The last gear of a car's wiper drive turns the output shaft and carries the track that signals the park position. Heights are from the thrust washer under the gear.

- Driven by two pinions, 69° apart: module 1.25, 12 teeth, 20°, profile shift +0.3, centres 33.125 mm from the shaft. They cover heights −3 to 11.5 mm. Their teeth narrow upward, from 0.06 mm a flank over the nominal size at the foot to 0.13 mm under it at the top.
- Shaft: 12 mm steel, ending at 9 mm height. Torque 18 N m at a stall.
- Track: 0.5 mm brass, a ring from 10 to 17 mm radius with a 40° tab out to 22.5 mm. Its face lies at 11 mm. Two contacts, 3 mm wide, run on it at 13.7 and 20 mm radius.
- Park position: seen from the cover and counted counterclockwise, the pinions stand at 180° and 249°, the outer contact at −32° and the crank on the shaft at 195°. The shaft turns clockwise, and the tab has to reach the outer contact 12° before this position.
- Room: 27 mm radius; the cover is at 18 mm height.
- Up to about 85 turns a minute, greased, −20 to 80 °C, 1.2 million turns.
- 200,000 a year.

The gear has to hold shaft and track in exact places, so it is moulded over both. PBT with 30% glass takes up little water and keeps its size.

It has 41 teeth, which with the 12-tooth pinions gives the 33.125 mm centres. Its profile shift is −0.3, to match the pinions' +0.3. For the mould, the teeth narrow downward by 0.11 mm a flank; the pinions' teeth narrow upward, so the flanks still lie along each other. With both tapers the backlash is 0.32 mm at the bottom and 0.39 mm at the top. At a stall each pinion pushes with 9 N m / 25.6 mm, or 351 N, and the full 11 mm of height carries it.

A solid disc would sink and warp in the mould. The underside is therefore hollowed to a 3 mm web, with a rim and hub wall of about 3 mm and six ribs between them.

The shaft is held over 9 mm of height: 3,000 N on 340 mm², about 9 MPa. A plain shaft is too weak there: PBT doesn't bond to steel, so only its shrinkage grips. With 0.4% shrinkage and a modulus of 9,000 MPa the hub presses with about 13 MPa, which at a friction of 0.3 holds about 8 N m of the 18 N m.

The shaft's designer is therefore asked for a straight rolled knurl of 1 mm pitch, 0.4 mm deep, from 1 to 8 mm height, with its crests at 12.4 mm diameter and its roots at 11.6 mm. The gear's bore is drawn to fit it. Its 38 teeth offer about 106 mm², so the plastic moulded into them bears 28 MPa at a stall. The strength of this PBT is about 130 MPa, and about half of that at 80 °C. This grip must be tested, also at 80 °C.

The track lies flush in the top face. A lip 1 mm high covers its inner edge out to 11.5 mm, just inside the inner contact's path at 12.2 mm.

The part in FreeCAD (millimetres):

```python
"""Output gear, with the shaft on z and the crank's direction along x. The thrust washer's face, the brief's height 0, is at z = 7."""

from math import acos, atan2, cos, degrees, pi, radians, sin, tan

import FreeCAD as App
import Part
from FreeCAD import Vector

DRAFT = 1
SPINDLE_D = 12
CRANK_ANGLE = 195
WORM_M = 1
WORM_D = 12
WHEEL_TEETH = 21
SPUR_M = 1.25
GEAR_TEETH = 41
SHIFT = 0.3
BACKLASH = 0.2
OUTPUT_Y = WORM_D / 2 - WORM_M + WORM_M * WHEEL_TEETH / 2
GEAR_Z = 7
GEAR_TOP = 18
KNURL_TEETH, KNURL_DEPTH, KNURL_Z = 38, 0.4, (GEAR_Z + 1, GEAR_Z + 8)  # rolled on the shaft, half of its depth proud of SPINDLE_D
TRACK_T, TRACK_R, PARK_R = 0.5, (10, 17), 22.5
PARK_ANGLE, PARK_LEAD = 40, 12  # the braked motor comes to rest on the tab, which meets the outer contact this far before the crank reaches CRANK_ANGLE
HUB_R, HUB_H = 11.5, 1  # moulded over the track's inner edge
PLUG_Y = 14
BLADE_PITCH = 5
FINGER_REACH = 11.5
FINGER_X = (17, 12.5)
BLADES_Y = [PLUG_Y + (i - 1.5) * BLADE_PITCH for i in range(4)]  # low, high, park, earth

ORIGIN = Vector(0, 0, 0)
Z_AXIS = Vector(0, 0, 1)


def polar(r, angle, z=0):
    return Vector(r * cos(radians(angle)), r * sin(radians(angle)), z)


def teeth(z, module, count, inset=0, backlash=0, shift=0):
    """A 20 degree involute outline at height z with a tooth on x, smaller all round by the inset."""
    pitch = module * count / 2
    base, root, tip = pitch * cos(radians(20)), pitch + (shift - 1.25) * module - inset, pitch + (shift + 1) * module - inset
    involute = lambda r: tan(acos(min(base / r, 1))) - acos(min(base / r, 1))
    half = lambda r: degrees(((pi / 4 + shift * tan(radians(20))) * module - backlash / 2 - inset) / pitch + involute(pitch) - involute(r))
    edges = []
    for i in range(count):
        at = 360 * i / count
        rising, falling = ([polar(r, at + side * half(r), z) for r in (root, pitch, tip)] for side in (-1, 1))
        following = polar(root, 360 * ((i + 1) % count) / count - half(root), z)
        edges += [
            Part.Arc(rising[0], rising[1], rising[2]).toShape(),
            Part.LineSegment(rising[2], falling[2]).toShape(),
            Part.Arc(falling[2], falling[1], falling[0]).toShape(),
            Part.LineSegment(falling[0], following).toShape(),
        ]
    return Part.Wire(edges)


def make_park_track():
    track = Part.makeCylinder(TRACK_R[1], TRACK_T)
    sector = Part.makeCylinder(PARK_R, TRACK_T, ORIGIN, Z_AXIS, PARK_ANGLE).rotated(ORIGIN, Z_AXIS, -PARK_ANGLE / 2)
    return track.fuse(sector).removeSplitter().cut(Part.makeCylinder(TRACK_R[0], TRACK_T))


def make_rib(r, length, width, bottom, top):
    """A round-ended rib along x, centred at x = r, that narrows by the draft towards its bottom."""
    wide = width / 2
    narrow = wide - (top - bottom) * tan(radians(DRAFT))
    start, end = r - length / 2 + wide, r + length / 2 - wide
    profile = Part.makePolygon([
        Vector(start, -narrow, bottom),
        Vector(start, narrow, bottom),
        Vector(start, wide, top),
        Vector(start, -wide, top),
        Vector(start, -narrow, bottom),
    ])
    web = Part.Face(profile).extrude(Vector(end - start, 0, 0))
    half_cone = Part.makeCone(narrow, wide, top - bottom, Vector(0, 0, bottom), Z_AXIS, 180)
    inner = half_cone.rotated(ORIGIN, Z_AXIS, 90).translated(Vector(start, 0, 0))
    outer = half_cone.rotated(ORIGIN, Z_AXIS, -90).translated(Vector(end, 0, 0))
    return web.multiFuse([inner, outer]).removeSplitter()


PARK_AT = degrees(atan2(BLADES_Y[2] - FINGER_REACH - OUTPUT_Y, FINGER_X[0]))  # where the outer contact runs
TRACK_ANGLE = PARK_AT - CRANK_ANGLE + PARK_ANGLE / 2 - PARK_LEAD

blank = Part.makeLoft(
    [teeth(z, SPUR_M, GEAR_TEETH, inset, BACKLASH, -SHIFT) for z, inset in ((GEAR_Z, 0.08), (GEAR_TOP, -0.03))],
    True,
)
hub = Part.makeCone(HUB_R, HUB_R - HUB_H * tan(radians(5)), HUB_H, Vector(0, 0, GEAR_TOP))
recess_h = GEAR_TOP - 3 - GEAR_Z
recess = Part.makeCone(20.5, 20.3, recess_h, Vector(0, 0, GEAR_Z)).cut(
    Part.makeCone(9.3, 9.5, recess_h, Vector(0, 0, GEAR_Z))
)
rib = make_rib(15, 13, 2, GEAR_Z + 1, GEAR_TOP - 3)
ribs = [rib.rotated(ORIGIN, Z_AXIS, 60 * i) for i in range(6)]

bore = Part.makeCylinder(SPINDLE_D / 2, GEAR_TOP - 2 - (GEAR_Z - 1), Vector(0, 0, GEAR_Z - 1))
bore = bore.makeChamfer(0.5, [e for e in bore.Edges if e.CenterOfMass.z > GEAR_TOP - 2.1])
knurl_points = [
    polar(SPINDLE_D / 2 + (-1) ** i * KNURL_DEPTH / 2, 180 * i / KNURL_TEETH, KNURL_Z[0]) for i in range(2 * KNURL_TEETH)
]
knurl = Part.Face(Part.makePolygon(knurl_points + knurl_points[:1])).extrude(Vector(0, 0, KNURL_Z[1] - KNURL_Z[0]))
plain = Part.makeCylinder(SPINDLE_D, KNURL_Z[1] - KNURL_Z[0], Vector(0, 0, KNURL_Z[0]))
bore = bore.cut(plain).fuse(knurl)  # the knurl takes the place of the plain shaft over its length
track = make_park_track().rotated(ORIGIN, Z_AXIS, TRACK_ANGLE).translated(Vector(0, 0, GEAR_TOP - TRACK_T))

result = blank.fuse(hub).cut(recess).multiFuse(ribs).cut(bore).cut(track)
Part.show(result)
```
